Forty times a year we need a small bracket under the front of a filter press's waste drawer. It ties the drawer's front plate to the tray, and it must keep the tray's front from being lifted into the nest that passes 1 mm above.

Datum: the tray's underside, on the centreline, at the back of the front plate. The tray has two M4 threads 11 mm deep, 32 mm to either side and 5 mm back. The front plate is 8 mm thick and is held by one M4 x 16 screw on the centreline, 19 mm down.

The fixed runner that carries the tray is 50 mm wide. It begins at the datum and goes backwards, its lower face 0.5 mm above the tray's underside. The deck lies 32 mm down. The drawer pulls straight out forwards, and its catch lets go at 15 N. Drips of water and 70% ethanol may reach the part.

One plain bar can do both jobs if it crosses under the runner. I saw it from 25 x 10 mm flat bar in 6061-T6, drill and tap it in a jig, then tumble it. No milling is needed.

The bar is 76 mm long, so it passes below the 50 mm runner and reaches the tray's threads on both sides. Its top lies against the tray, 0.5 mm below the runner. If someone lifts the tray's front, the bar meets the runner before the tray can close the 1 mm gap to the nest. Once the drawer has moved 10 mm forwards, the bar is clear and the tray is free.

The 25 mm height reaches past the front plate's screw, with 6 mm of metal below its centre, and stays 7 mm above the deck. That M4 thread runs through the full 10 mm and holds 8 mm of screw. Two 4.5 mm holes run up through the bar for the long screws into the tray.

CAD program (CadQuery, mm):

```python
"""Cleat."""

import cadquery as cq

CLEAR = {2.5: 2.9, 3: 3.4, 4: 4.5, 6: 6.6, 8: 9, 10: 10.2, 14: 14.2, 16: 16.3}
BRACKET_T = 10
TRAY_RISE = 32
STAND_SCREW = 13
CLEAT_H = 25
CLEAT_SCREW = 32

result = (
    cq.Workplane("XY", origin=(0, 0, -CLEAT_H))
    .box(2 * CLEAT_SCREW + 12, BRACKET_T, CLEAT_H, centered=(True, False, False))
    .copyWorkplane(cq.Workplane("XY"))
    .pushPoints([(s * CLEAT_SCREW, BRACKET_T / 2) for s in (1, -1)])
    .hole(CLEAR[4])
    .copyWorkplane(cq.Workplane("XZ"))
    .pushPoints([(0, STAND_SCREW - TRAY_RISE)])
    .hole(4)
)
```
